Each rotor of our toy quadcopter has a small motor geared to an upright shaft. One piece must hold both at the right distance, with no setting on the line.

Datum: rotor axis, top face of the pod's 0.9 mm deck; x points outward.
- Motor: can 8.5 × 20 mm on x = -9.75, shaft down, standing at z = 0. Its pinion, 3.5 mm across, passes below the deck. It sheds about 3 W at full throttle and needs air.
- Two bushes, 4 mm outside and 3 mm long: the lower one's bottom face at z = -1.0, the upper one's top face at 34.6. A 1.97 mm shaft joins them.
- Deck openings: 6.85 mm round the rotor axis, 11 mm round the motor's, joined by a 3.6 mm slot.
- The upper shell's sleeve is 7 mm inside, narrowing to 6.1 in its top millimetre, which ends at z = 34.5.
- Two 1.7 mm screws come up at (2, ±12.9), to z = 3.9.

Loads: 0.7 N upward, 11 mN m peak.

Since the gears need 9.75 mm between centres, both bores are formed in one moulding and the tool keeps that distance. Nylon 6 with 30% glass holds its grip on a can that sheds 3 W, where a softer plastic would creep.

The rotor side is a slim tower, 6.55 mm at the deck and 5.9 mm at the top, which just enters the shell's sleeve. A bush presses into each end, in a 3.95 mm seat with three crush ribs, and stands 0.1 mm proud so that the rotor rubs on bronze.

The motor stands on a shoulder in a 10 mm high sleeve. A tight 2 mm land and three ribs hold the can; the bore above only guides it in. Three slots, 3.6 mm wide and 7 mm deep, bare the can to the air.

A 1.2 mm web ties sleeve to tower against the pull of the mesh. Two arms of the 1 mm base plate carry bosses for the screws, which draw the carrier down on the deck.

The part in build123d (millimetres):

```python
"""Drive carrier. Heights count from the seam between the shells, 10.5 mm above the deck's top face."""

import math
from build123d import *

WALL = 0.9
DRAFT = 1
RIB_D, CRUSH = 0.6, 0.13  # crush ribs in the press fits, and how far they stand into their mate
POD_BOTTOM = -11.4
DECK = POD_BOTTOM + WALL
SLEEVE_TOP = 24
COVER_SCREWS = ((2, 12.9), (2, -12.9))
COVER_SEAT = POD_BOTTOM - 1.2
SCREW_L = 6
PILOT_D = 1.35
BOSS_D = 3.8
MODULE = 0.3
PINION_TEETH = 9
GEAR_TEETH = 56
CENTRES = MODULE * (PINION_TEETH + GEAR_TEETH) / 2
MOTOR_D = 8.5
BUSH_D = 4
BUSH_L = 3
BUSH_PROUD = 0.1
BUSH_SEAT = 3.95
TOWER_D, TOWER_FOOT_D, MOTOR_SEAT, MOTOR_GRIP, MOTOR_SLEEVE_D, MOTOR_SLEEVE_TOP = 5.9, 6.55, 8.47, 2, 10.7, -0.5
SLEEVE_SLOT_W, SLEEVE_SLOT_Z = 3.6, -7.5  # three slots bare the can to the air


def peg(d0, d1, z0, z1, mode=Mode.ADD):
    """A round boss or hole at each current location, d0 across at z0 and d1 at z1."""
    base = Plane.XY.offset(z0)
    add(Solid.make_cylinder(d0 / 2, z1 - z0, base) if d0 == d1 else Solid.make_cone(d0 / 2, d1 / 2, z1 - z0, base), mode=mode)


def far_edge(solid, z, radius):
    """The solid with the edge of its end at z rounded."""
    with BuildPart(mode=Mode.PRIVATE) as part:
        add(solid)
        if radius:
            fillet(part.faces().sort_by(lambda face: abs(face.center().Z - z))[0].edges(), radius)
    return part.part


def block(length, width, z0, z1, draft=0, corner=0, edge=0):
    """A block of this size at z0 that narrows toward z1 by its draft, with the radii of its corners and of its far edge."""
    sections = []
    for z, inset in ((z0, 0), (z1, abs(z1 - z0) * math.tan(math.radians(draft)))):
        with BuildSketch(Plane.XY.offset(z)) as section:
            if corner:
                RectangleRounded(length - 2 * inset, width - 2 * inset, corner - inset)
            else:
                Rectangle(length - 2 * inset, width - 2 * inset)
        sections.append(section.sketch.face().outer_wire())
    solid = Solid.make_loft(sections, ruled=True)
    return far_edge(solid, z1, edge) if edge else solid


def crush_ribs(mate_d, side, count, length, crush=CRUSH):
    """Ribs up from each current location, in a bore (1) or on a spigot (-1), with a lead-in at their top."""
    with PolarLocations(mate_d / 2 + side * (RIB_D / 2 - crush), count):
        peg(RIB_D, RIB_D - 0.05, 0, length - 0.6)
        peg(RIB_D - 0.05, RIB_D - 0.4, length - 0.6, length)


def profile(*points, plane=Plane.XZ):
    """A closed outline of lines; a point in a list of its own is the middle of an arc."""
    with BuildSketch(plane) as sketch:
        with BuildLine():
            for before, here, after in zip(points[-1:] + points, points, points[1:] + points[:1]):
                if isinstance(here, list):
                    ThreePointArc(before, here[0], after)
                elif not isinstance(after, list):
                    Line(here, after)
        make_face()
    return sketch.sketch


TOWER_WAIST = (POD_BOTTOM + SLEEVE_TOP) / 2

seat, mouth, ledge, boss_top = BUSH_L - BUSH_PROUD, BUSH_SEAT / 2 + 0.03, BUSH_D / 2 - 0.3, COVER_SEAT + SCREW_L + 0.6
bore = profile((0, POD_BOTTOM), (mouth + 0.2, POD_BOTTOM), (mouth, POD_BOTTOM + 0.35), (BUSH_SEAT / 2, POD_BOTTOM + seat), (ledge, POD_BOTTOM + seat), (ledge - 0.15, TOWER_WAIST),
               (ledge, SLEEVE_TOP - seat), (BUSH_SEAT / 2, SLEEVE_TOP - seat), (mouth, SLEEVE_TOP - 0.3), (mouth + 0.08, SLEEVE_TOP), (0, SLEEVE_TOP))
with BuildPart() as carrier:
    with BuildSketch(Plane.XY.offset(DECK)):
        for x, y in COVER_SCREWS:
            with Locations((x / 2, y / 2)):
                SlotCenterToCenter(math.hypot(x, y), BOSS_D + 1.8, math.degrees(math.atan2(y, x)))
        with Locations((-CENTRES / 2, 0)):
            Rectangle(CENTRES, 4)
    extrude(amount=1)
    peg(TOWER_FOOT_D - 0.2, TOWER_FOOT_D, POD_BOTTOM, DECK)
    peg(TOWER_FOOT_D, TOWER_D, DECK, SLEEVE_TOP)
    with Locations((-CENTRES / 2, 0)):  # web that keeps the centre distance
        add(block(CENTRES - 4, 1.2, DECK, MOTOR_SLEEVE_TOP - 1, 0.6))
        add(block(CENTRES - 4, 3, DECK, POD_BOTTOM, DRAFT))
    with Locations(*COVER_SCREWS):
        peg(BOSS_D + 0.15, BOSS_D, DECK, boss_top)
        peg(PILOT_D - 0.05, PILOT_D + 0.05, DECK, boss_top, Mode.SUBTRACT)
    with Locations((-CENTRES, 0)):
        peg(MOTOR_SLEEVE_D - 0.2, MOTOR_SLEEVE_D, POD_BOTTOM, DECK)
        peg(MOTOR_SLEEVE_D, MOTOR_SLEEVE_D - 0.2, DECK, MOTOR_SLEEVE_TOP)
        peg(MOTOR_SEAT, MOTOR_SEAT, DECK, DECK + MOTOR_GRIP, Mode.SUBTRACT)  # a straight land grips the can, and the bore above it guides
        peg(MOTOR_D + 0.01, MOTOR_D + 0.18, DECK + MOTOR_GRIP, MOTOR_SLEEVE_TOP, Mode.SUBTRACT)
        peg(5.5, 5.4, POD_BOTTOM, DECK, Mode.SUBTRACT)
        with PolarLocations(MOTOR_D / 2, 3, 60):
            add(block(4, SLEEVE_SLOT_W, MOTOR_SLEEVE_TOP, SLEEVE_SLOT_Z, 2), mode=Mode.SUBTRACT)
    revolve(bore, mode=Mode.SUBTRACT)
    with Locations((-CENTRES, 0, DECK)):
        crush_ribs(MOTOR_D, 1, 3, MOTOR_SLEEVE_TOP - DECK - 0.3)
    with Locations((0, 0, SLEEVE_TOP - seat), Location((0, 0, POD_BOTTOM + seat), (180, 0, 0))):
        crush_ribs(BUSH_D, 1, 3, seat - 0.4)

result = carrier.part
```
